In a wall-mounted motor drive, the screens of the mains and motor cables are clamped and earthed just above the cable glands. This part carries the clamps.

Datum: x from the drive's middle, y up from its lower rim, z out from the face of a bare steel support.

- The support has M4 threads behind it at x = -132, -22 and 132, y = 118. Earth current from the screens passes into it.
- Power cables run upward at x = -84 and 40, with their axes at z = 64. Their screens are 25 to 30 mm across.
- A saddle grips each screen at y = 56, drawn down by two M4 screws 30 mm either side of the cable.
- Signal cables under 20 mm across run straight up at x = -22 and 100, z = 45.
- Room: x = ±139, y = 40 to 137.
- The air is warm and dry. 4,000 are needed a year.

The screens need a seat well in front of the support and a bare metal path back to it. One sheet folded to a Z gives both. It is 1.5 mm galvanised steel, cut by laser; the zinc stays bare, so the screens make contact all along their seat.

- The shelf's face stands at z = 49. A 30 mm screen on it has its axis at 49 + 15 = 64, so the cable runs straight; a 25 mm one sits only 2.5 mm lower.
- The foot lies flat on the support, with three 4.5 mm holes.
- Threads cut in 1.5 mm sheet would have about two turns at M4's 0.7 mm pitch. The four saddle holes are therefore 5.4 mm, for pressed-in nuts.
- The signal cables would hit the shelf. It is cut away 28 mm wide at x = -22, and from x = 86 to the right edge. Both cuts run 20 mm down the slope, to about z = 32, below the 35 where a 20 mm cable would lie.

The model, in FreeCAD:

```python
"""Screen clamp plate, with z = 0 on the support's face.

CABLE_Z, CLAMP_Z, PLATE_Z, PLATE_TOP and the z of the glands count from the wall, 165 mm behind that face.
"""

import math

import FreeCAD as App
import Part
from FreeCAD import Vector

WIDTH = 308
CLEAR = {3: 3.4, 4: 4.5, 5: 5.5, 6: 6.6}  # clearance holes
CLINCH = {4: (5.4, 7.9, 2), 5: (6.4, 8.7, 2), 6: (8.7, 11, 4)}  # clinch nuts: hole, body, height
MAINS_X, MOTOR_X = -84, 40  # middles of the two power paths
SIGNAL_X = (MAINS_X + MOTOR_X) / 2
CABLE_Z, CABLE_D = 229, 30  # of the power cables
GLANDS = {50: [(MAINS_X, CABLE_Z), (MOTOR_X, CABLE_Z)], 25: [(SIGNAL_X, 250)], 20: [(SIGNAL_X, 210), (100, 210), (100, 250)]}  # gland holes M50, M25, M20 x 1.5
PLATE_Z, PLATE_T = 163, 2
PLATE_TOP = PLATE_Z + PLATE_T
CLAMP_POSTS = [(x, 118) for x in (-132, SIGNAL_X, 132)]
SHEET_T = 1.5
CLAMP_HALF, CLAMP_Y, CLAMP_Z = 138, (44, 72, 107, 128), CABLE_Z - CABLE_D / 2 - SHEET_T
CLAMP_NOTCH, CLAMP_NOTCH_DEPTH = 28, 20  # for the cables from the rear signal glands; it runs so far down the slope
SADDLE_Y = 56
SADDLE_SCREW_X = 30
SADDLE_SCREWS = [(x + s * SADDLE_SCREW_X, SADDLE_Y) for x in (MAINS_X, MOTOR_X) for s in (-1, 1)]
CORNER_R = 3


def upright(shape):
    """Straight edges parallel to z."""
    return [e for e in shape.Edges if abs(e.tangentAt(e.FirstParameter).z) > 0.999 and isinstance(e.Curve, Part.Line)]


def round_bends(sheet, points, radius):
    """Fillet the edges along x that pass through the points y, z."""
    middles = [Vector(0, y, z) for y, z in points]
    edges = [e for e in sheet.Edges if any(e.CenterOfMass.distanceToPoint(m) < 0.01 for m in middles)]
    return sheet.makeFillet(radius, edges)


def holes(points, diameter):
    return [Part.makeCylinder(diameter / 2, rise + 3 * SHEET_T, Vector(x, y, -SHEET_T)) for x, y in points]


rise, (low, knee, foot, high) = CLAMP_Z - PLATE_TOP, CLAMP_Y
angle = math.atan2(rise, foot - knee)
slope = App.Placement(Vector(0, knee, rise), App.Rotation(Vector(1, 0, 0), -math.degrees(angle)))
a, b, c, _ = (x + s * CLAMP_NOTCH / 2 for x, _ in GLANDS[20][:2] for s in (-1, 1))

# Bent sheet
lean = SHEET_T * math.tan(angle / 2)
under = [(low, rise), (knee, rise), (foot, 0), (high, 0)]
over = [(low, rise + SHEET_T), (knee + lean, rise + SHEET_T), (foot + lean, SHEET_T), (high, SHEET_T)]
section = [Vector(-CLAMP_HALF, y, z) for y, z in under + over[::-1]]
plate = Part.Face(Part.makePolygon(section + section[:1])).extrude(Vector(2 * CLAMP_HALF, 0, 0))
plate = round_bends(plate, [under[1], over[2]], SHEET_T)
plate = round_bends(plate, [over[1], under[2]], 2 * SHEET_T)

# Notches, square to the slope
for left, right in ((a, b), (c, WIDTH)):
    notch = Part.makeBox(right - left, knee + CLAMP_NOTCH_DEPTH, 2 * knee, Vector(left, -knee, -knee))
    notch = notch.makeFillet(CORNER_R, upright(notch))
    plate = plate.cut(notch.transformed(slope.toMatrix()))

# Corners of the two flats
plate = plate.makeFillet(CORNER_R, upright(plate))

plate = plate.cut(holes(CLAMP_POSTS, CLEAR[4]) + holes(SADDLE_SCREWS, CLINCH[4][0]))

result = plate
Part.show(result)
```
